We need the outer half of a tube clamp, which the user also holds. In mm: x from the 3/8 inch hole, y from the split face into this bar, z from mid-height.

- 20,000 a year; damp vans.
- The facing bar is 14 high and runs from x = −61 to 83.5. Half holes, as x/bore/90° seat mouth: −38/12.45/16, −16/10.85/14, 0/9.25/12.2, 15/7.7/10.2, 28/6.1/8.2, 39/4.5/6.2, 57/15.6/19.6. Seats are on top, the first underneath. Tubes are about 0.25 larger and must hold against 4 kN.
- 8 mm bolts cross this bar along y at x = −53.5 and 76. The first stays in. The second swings out past the end, in the xy plane.
- Nuts with a 16 base press on the outer face, each with 2.4 kN.
- A frame, its wall at y = 15.2, lifts with 4.25 kN near y = 13. The bag pocket ends at x = −120.

One bolt has to stay and the other has to leave, so the two ends differ. At x = −53.5 there is a plain 8.2 mm cross hole. At the other end an 8.2 mm slot, open to the end and 15 mm deep, lets the bolt swing out. It stops about 3 mm short of the ridged wall of the 5/8 inch hole.

The bar runs on to x = −87.5, which gives 26.5 mm of grip beyond the facing bar and stays well inside the pocket.

It is 42CrMo4 drawn bar, 15 × 14 mm, milled, hardened and chromed. Bores, ridges and seats are cut from the split face, so any two bars make a pair. The split edges keep a 0.3 mm radius, which leaves the seats almost unbroken. Ridges at 1 mm pitch turn their flat sides to the seat and hold the tube against the thrust; below 9.5 mm the hole is 0.6 mm wider and clears it.

CAD program (CadQuery, mm):

```python
"""Long bar. Here y runs opposite to the brief's: the split face is at y = 0 and the outer face at y = -15."""

import cadquery as cq

BAR_WIDTH, BAR_HEIGHT, BAR_EDGE = 15, 14, 1
SPLIT_EDGE = 0.3  # the stock's own corner: the flare seats run almost unbroken across the split
GRIP_END, HINGE_END, LATCH_END = -87.5, -61, 83.5
END_CORNER, END_BEVEL = 1.5, 1.2
SLOT_WIDTH, SLOT_DEPTH, PIN_FROM_END = 8.2, 15, 7.5
HINGE_X = HINGE_END + PIN_FROM_END
DIES = {
    "1/2": (-38, 12.45, 16, -1),  # flared with the bars turned over, so that the frame twists away from the nut at x = -53.5
    "7/16": (-16, 10.85, 14, 1),
    "3/8": (0, 9.25, 12.2, 1),
    "5/16": (15, 7.7, 10.2, 1),
    "1/4": (28, 6.1, 8.2, 1),
    "3/16": (39, 4.5, 6.2, 1),
    "5/8": (57, 15.6, 19.6, 1),
}
GROOVE_PITCH, GROOVE_DEPTH, LAND = 1, 0.8, 0.2  # 45 degree saw teeth
GRIP_LENGTH, BACK_EASE = 9.5, 0.6  # beyond this depth each hole is wider and clears its tube, so that the ridges take the clamping force
BACK_MOUTH = 14.4  # on top, where its tube goes in, the 1/2 inch hole is only chamfered and grooved


def bores(face):
    """The holes as seen from one face: place, diameter, depth, and the mouth of those that are ridged."""
    for x, bore, mouth, seat in DIES.values():
        if seat == face:
            yield x, bore, GRIP_LENGTH, mouth
        else:
            yield x, bore + BACK_EASE, BAR_HEIGHT - GRIP_LENGTH, BACK_MOUTH if face > 0 else None


def groove_depths(bore, depth, mouth):
    """How deep the flat side of each groove lies. A short plain throat stays under the seat."""
    count = int((depth - LAND - (mouth - bore) / 2) / GROOVE_PITCH)
    return [depth - LAND - k * GROOVE_PITCH for k in reversed(range(count))]


def ridged_hole(bore, depth, mouth):
    """A 90 degree seat at z = 0 and the bore under it. Every ridge turns its flat side to the seat, against the cone's thrust."""
    r = bore / 2
    teeth = [point for z in groove_depths(bore, depth, mouth) for point in ((r, GROOVE_DEPTH - z), (r + GROOVE_DEPTH, -z), (r, -z))]
    profile = [(0, 0), (mouth / 2, 0), (r, r - mouth / 2), *teeth, (r, -depth), (0, -depth)]
    return cq.Workplane("YZ").polyline(profile).close().revolve(360, (0, 0, 0), (0, 1, 0))


def plain_hole(bore, depth):
    """A smooth bore down from z = 0."""
    return cq.Workplane(cq.Plane((0, 0, 0), (0, 1, 0), (0, 0, 1))).circle(bore / 2).extrude(-depth)


def bar_blank():
    """A bevelled bar on one side of the split, with its seven ridged half holes."""
    middle, length = ((GRIP_END + LATCH_END) / 2, -BAR_WIDTH / 2, 0), LATCH_END - GRIP_END
    section = (
        cq.Workplane("XY", origin=middle)
        .box(length, BAR_WIDTH, BAR_HEIGHT)
        .edges("|X and >Y")
        .fillet(SPLIT_EDGE)
        .edges("|X and <Y")
        .fillet(BAR_EDGE)
    )
    blank = (
        cq.Workplane("XY", origin=middle)
        .box(length, 2 * BAR_WIDTH, BAR_HEIGHT)
        .edges("|Z")
        .chamfer(BAR_WIDTH / 2 + END_CORNER)
        .faces("|Z")
        .edges()
        .chamfer(END_BEVEL)
        .intersect(section)
    )
    for face in (1, -1):
        for x, bore, depth, mouth in bores(face):
            hole = ridged_hole(bore, depth, mouth) if mouth else plain_hole(bore, depth)
            if face < 0:
                hole = hole.rotate((0, 0, 0), (0, 1, 0), 180)
            blank = blank.cut(hole.translate((x, 0, face * BAR_HEIGHT / 2)))
    return blank


latch_slot = cq.Workplane("XY", origin=(LATCH_END, 0, 0)).box(2 * SLOT_DEPTH, 3 * BAR_WIDTH, SLOT_WIDTH)
hinge_hole = cq.Workplane("XZ", origin=(HINGE_X, 0, 0)).circle(SLOT_WIDTH / 2).extrude(2 * BAR_WIDTH, both=True)

result = bar_blank().cut(latch_slot).cut(hinge_hole)
```
